A work table has a soft plastic band, 2 mm thick, glued round its edge. The band hangs 16 mm below the table's underside, and at the corners, where trolleys and hips knock it, it would fold in and tear off. Design what backs it there. At each corner an M8 x 25 countersunk screw comes down through the 12 mm aluminium table, 53 mm from the inner face of the band on both sides, with its head 0.3 mm below the table's top. The band's inside corner has a radius of 48 mm. The piece must stay hidden behind the band. With four corners a table, that makes 480 a year.

The band needs a solid edge behind it over nearly its full hanging height, so I use plate 15 mm thick: it ends 1 mm above the band's lower edge and stays out of sight. The outer sides lie 52.8 mm from the screw, which leaves 0.2 mm to the band, and the corner follows its 48 mm radius. A knock then meets metal before the band can fold.

Inward the block reaches 18 mm past the screw, which gives it a seat against the table all round the hole. One M8 thread goes straight through. The screw enters by 13.3 mm and ends inside the block, so no tip sticks out below. The material is 6061, the same metal as the table, and light. The flat outline is laser cut, so it needs no tool. The thread's 6.8 mm hole is less than half as wide as the plate is thick, too narrow for the laser to leave a bore fit to tap, so it is drilled; after that only tapping and deburring remain.

The part in CadQuery (millimetres):

```python
"""Corner block. Backs the trim where it is knocked.

The origin is on the screw's axis at the lower face; the face at z = 15 lies against the table."""

import cadquery as cq

TABLE = 1194
TABLE_R = 50
TRIM_T = 2
CORNER_AT, CORNER_SCREW = 542, (8, 25)

CORNER_T = 15

edge = TABLE / 2 - TRIM_T - CORNER_AT - 0.2

result = (
    cq.Workplane("XY", origin=(-18, -18, 0))
    .box(edge + 18, edge + 18, CORNER_T, centered=False)
    .edges("|Z and >X and >Y").fillet(TABLE_R - TRIM_T)
    .edges("|Z and <X and >Y").fillet(3)
    .edges("|Z and >X and <Y").fillet(3)
    .edges("|Z and <X and <Y").fillet(10)
    .faces(">Z").workplane(origin=(0, 0, CORNER_T))
    .hole(CORNER_SCREW[0])
)
```
